Carry a servo motor's drive to a gear far in front of it, in a robot's elbow. Measure from the motor's flange face. The shaft is 14 mm across and 30 long, with a key 5 mm wide that stands 2 mm proud from 12 to 26 mm. The wheel has 56 teeth, module 1, 20°, and lies from 138.6 to 150.6 mm with its axis 44 mm away. A 25 × 37 × 7 ball bearing may slide in a 37 mm seat between 120 and 133 mm. Beyond that the bore is 36.6 mm, and a reducer begins at 154 mm. Motor and pinion must draw out backwards together. Peak torque is 2.7 N m, speed up to 5,500 rpm, in grease. We can't grind teeth. 300 a year.

A 44 mm centre distance and 56 teeth leave 32 teeth for the pinion. It is 34 mm over the tips and so passes back through the bearing's seat. The teeth are 14 mm long and overlap the wheel by 1 mm at each end.

They sit nearly 140 mm from the motor, so the bearing goes close behind them, on a ground 25 mm seat against a 28 mm shoulder. The 24 mm hub lets it slide on from the motor end.

Hardening after cutting would warp teeth that can't be ground. I start from 42CrMo4 already tempered to 32 HRC, and hob last, true to the bearing seat. At 2.7 N m the tooth force is only about 170 N. Each tooth is thinned by 0.04 mm for backlash.

The keyway is slotted into an undercut, where the tool runs out. An M4 set screw opposite the key holds the pinion on the shaft.

The model, in FreeCAD:

```python
"""J4 pinion."""

import math
import FreeCAD as App
import Part
from FreeCAD import Vector

LEAD = 0.6  # lead-in chamfer of seats and spigots
SHAFT_TIGHT = 0.01  # k5 under an inner ring


def polar(r, angle):
    return Vector(r * math.cos(math.radians(angle)), r * math.sin(math.radians(angle)), 0)


def turned(profile):
    """A profile of (radius, height), revolved about the z axis."""
    points = [Vector(r, 0, z) for r, z in profile]
    face = Part.Face(Part.makePolygon([*points, points[0]]))
    return face.revolve(Vector(0, 0, 0), Vector(0, 0, 1), 360)


MOTOR_SHAFT = (14, 30)  # diameter, length
MOTOR_KEY = (5, 2)  # width, height over the shaft
J4_D = 142
J4_CASE_T = 22
J4_SUPPORT = (88, J4_D, 24.4)
J4_SUPPORT_X = 185
J4_SEAT = J4_SUPPORT_X - J4_SUPPORT[2] - J4_CASE_T
BULKHEAD = (J4_SEAT - 62, J4_SEAT - 50)
J4_MODULE, J4_TEETH, J4_GEAR_X = 1, (32, 56), (J4_SEAT - 44, J4_SEAT - 32)
J4_PAD_X = -44
J4_BEARING = (25, 37, 7)


def spline(points):
    curve = Part.BSplineCurve()
    curve.interpolate(points)
    return curve.toShape()


def spur(module, teeth, backlash):
    """Involute teeth of 20 degrees, the first on +x."""
    pitch = module * teeth / 2
    base, tip, root = pitch * math.cos(math.radians(20)), pitch + module, pitch - 1.25 * module
    involute = lambda r: math.sqrt((r / base) ** 2 - 1) - math.acos(base / r)
    half = lambda r: math.degrees((math.pi / 2 - backlash) / teeth + involute(pitch) - involute(max(r, base)))
    foot = root + 0.35 * module
    flank = [(root, half(foot) + math.degrees(0.33 * module / root)), *[(r, half(r)) for r in (foot + (tip - foot) * k / 4 for k in range(5))]]
    edges = []
    for k in range(teeth):
        angle, step = 360 * k / teeth, 360 / teeth
        left, right = ([polar(r, angle + side * a) for r, a in flank] for side in (-1, 1))
        edges.append(spline(left))
        edges.append(Part.Arc(left[-1], polar(tip, angle), right[-1]).toShape())
        edges.append(spline(right[::-1]))
        edges.append(Part.Arc(right[0], polar(root, angle + step / 2), polar(root, angle + step - flank[0][1])).toShape())
    return Part.Face(Part.Wire(edges))


def tooth_gaps(module, teeth, backlash, z0, z1):
    """What the hob takes from a blank."""
    gear = spur(module, teeth, backlash).extrude(Vector(0, 0, z1 - z0))
    gear.translate(Vector(0, 0, z0))
    return Part.makeCylinder(module * (teeth + 6) / 2, z1 - z0, Vector(0, 0, z0)).cut(gear)


def tip_r(module, teeth):
    return module * (teeth + 2) / 2


J4_BACKLASH = 0.04
KEY_REACH = MOTOR_SHAFT[0] / 2 + MOTOR_KEY[1] + 0.3

J4_PINION_Z = (8, J4_GEAR_X[0] - 1 - J4_PAD_X, J4_GEAR_X[1] + 1 - J4_PAD_X)  # hub end, teeth from, teeth to
J4_BEARING_Z = BULKHEAD[0] + 3 - J4_PAD_X
J4_UNDERCUT = (2 * KEY_REACH + 0.6, MOTOR_SHAFT[1] - 3, MOTOR_SHAFT[1] + 3)  # the slotting tool runs out in it: diameter, from, to


def pinion_shaft_blank():
    (end, start, top), tip, bore = J4_PINION_Z, tip_r(J4_MODULE, J4_TEETH[0]), MOTOR_SHAFT[0] / 2
    seat, shoulder = (J4_BEARING[0] + SHAFT_TIGHT) / 2, J4_BEARING_Z + J4_BEARING[2]
    wide, shallow, deep = J4_UNDERCUT[0] / 2, J4_UNDERCUT[1], J4_UNDERCUT[2]
    outer = [(11.5, end), (12, end + 0.5), (12, J4_BEARING_Z - 2), (seat, J4_BEARING_Z - 1), (seat, shoulder), (14, shoulder), (14, start), (tip - 0.5, start), (tip, start + 0.5), (tip, top - 0.5), (tip - 0.5, top)]
    inner = [(bore + LEAD, end), (bore, end + LEAD), (bore, shallow), (wide, shallow), (wide, deep), (0, deep), (0, top)]
    return turned([*outer, *inner[::-1]])


part = pinion_shaft_blank()
# the seam of the blank lies in a tooth gap, so that no tooth is split
part.rotate(Vector(0, 0, 0), Vector(0, 0, 1), 180 / J4_TEETH[0])
part = part.cut(tooth_gaps(J4_MODULE, J4_TEETH[0], J4_BACKLASH, *J4_PINION_Z[1:]))

keyway = Part.makeBox(KEY_REACH, MOTOR_KEY[0], J4_UNDERCUT[1] - J4_PINION_Z[0], Vector(0, -MOTOR_KEY[0] / 2, J4_PINION_Z[0]))
part = part.cut(keyway)

# M4 set screw
J4_SET_SCREW = Part.makeCylinder(4 / 2, 6, Vector(-12, 0, 19), Vector(1, 0, 0))
part = part.cut(J4_SET_SCREW)

result = part.removeSplitter()
Part.show(result)
```
